The suction head of a glazing machine turns by hand on a horizontal spindle, and this part joins the two, locks the head and limits its turn. The spindle is 35 mm thick here, with a 44 mm collar behind. In front, the head's 6 mm plate bolts on with six M10 screws on a 100 mm circle. Behind, 1 mm away, is a fixed plate. From it a 10 mm locking pin stands out 8 mm at 80 mm radius, level with the spindle and on its right as seen from behind, and a stop with a 16 mm head stands at 103 mm radius, 22° below the pin. The head must lock every 45° over 270° and stop 1° beyond each end. A 250 kg pane held 100 mm off centre turns it with 245 N m. Production is 40 machines a year.

One laser-cut disc of 10 mm S355 does all three jobs. The locking pin sees 245 / 0.08 = 3.1 kN. It enters the disc by 7 mm, so the hole's wall bears 44 MPa. Seven 10.3 mm holes at 80 mm radius give the 45° steps. The same thickness gives the six M10 screws a full 10 mm of thread, so there are no nuts to reach behind.

The rim does the stopping. It is 111 mm in radius over 79° and cut back to 93 mm over the other 281°, where the stop's head passes with 2 mm to spare. The shoulders of the wide part meet the head 1° after the last hole, so the pin always drops in first. A 35.3 mm centre hole fits over the spindle, and the disc is welded there against the collar.

The part in build123d (millimetres):

```python
"""Turn disc, drawn as seen from behind, with x toward the locking pin at mid-turn: z = 0 is the front face, and the face at z = 10 lies against the spindle's collar."""

import math
from build123d import *

PLATE = 10  # the disc's thickness
STOP_HEAD = 16
PLUNGER_PIN = 10  # pin diameter, hardened, -0.02 to -0.05
INDEX_HOLE = PLUNGER_PIN + 0.3
OVERRUN = 1
LOCK_R = 80
SPINDLE_D = 35
TURN_DISC_R = 93
TURN_STOP_R = 103
TURN_STOP_ANGLE = -22
TURN_INDEX = 135
TURN_RANGE = TURN_INDEX + OVERRUN
FLANGE_PCD = 100  # tool flange, six M10
WELD_GAP = 0.3
X, Y, Z = (1, 0, 0), (0, 1, 0), (0, 0, 1)


def polar(radius, angle):
    return radius * math.cos(math.radians(angle)), radius * math.sin(math.radians(angle))


def stop_disc(radius, root, stop_radius, stop_angle, low, high):
    """A disc whose rim is cut back to root wherever a stop screw passes as the disc turns from low to high."""
    clear = math.degrees(math.asin(STOP_HEAD / 2 / stop_radius))
    start, end = stop_angle - high - clear, stop_angle - low + clear
    with BuildSketch() as sketch:
        Circle(radius)
        Polygon((0, 0), *[polar(2 * radius, start + (end - start) * k / 4) for k in range(5)], align=None, mode=Mode.SUBTRACT)
        Circle(root)
    return sketch.sketch


def aim(point, way):
    """A place at point whose z points along way."""
    return Location(Plane(origin=point, z_dir=way, x_dir=Y if abs(way[0]) > 0.9 else X))


def holes(diameter, *spots, way=Z):
    """Through holes; a tapped one is drawn at its thread's major diameter."""
    with Locations(*[aim(spot, way) for spot in spots]):
        Hole(diameter / 2)


FLANGE_SCREWS = [polar(FLANGE_PCD / 2, 60 * k) for k in range(6)]

with BuildPart() as disc:
    extrude(stop_disc(TURN_STOP_R + 8, TURN_DISC_R, TURN_STOP_R, TURN_STOP_ANGLE, -TURN_RANGE, TURN_RANGE), amount=PLATE)
    holes(SPINDLE_D + WELD_GAP, (0, 0))
    holes(10, *FLANGE_SCREWS)
    holes(INDEX_HOLE, *[polar(LOCK_R, a) for a in range(-TURN_INDEX, TURN_INDEX + 1, 45)])

result = disc.part
```
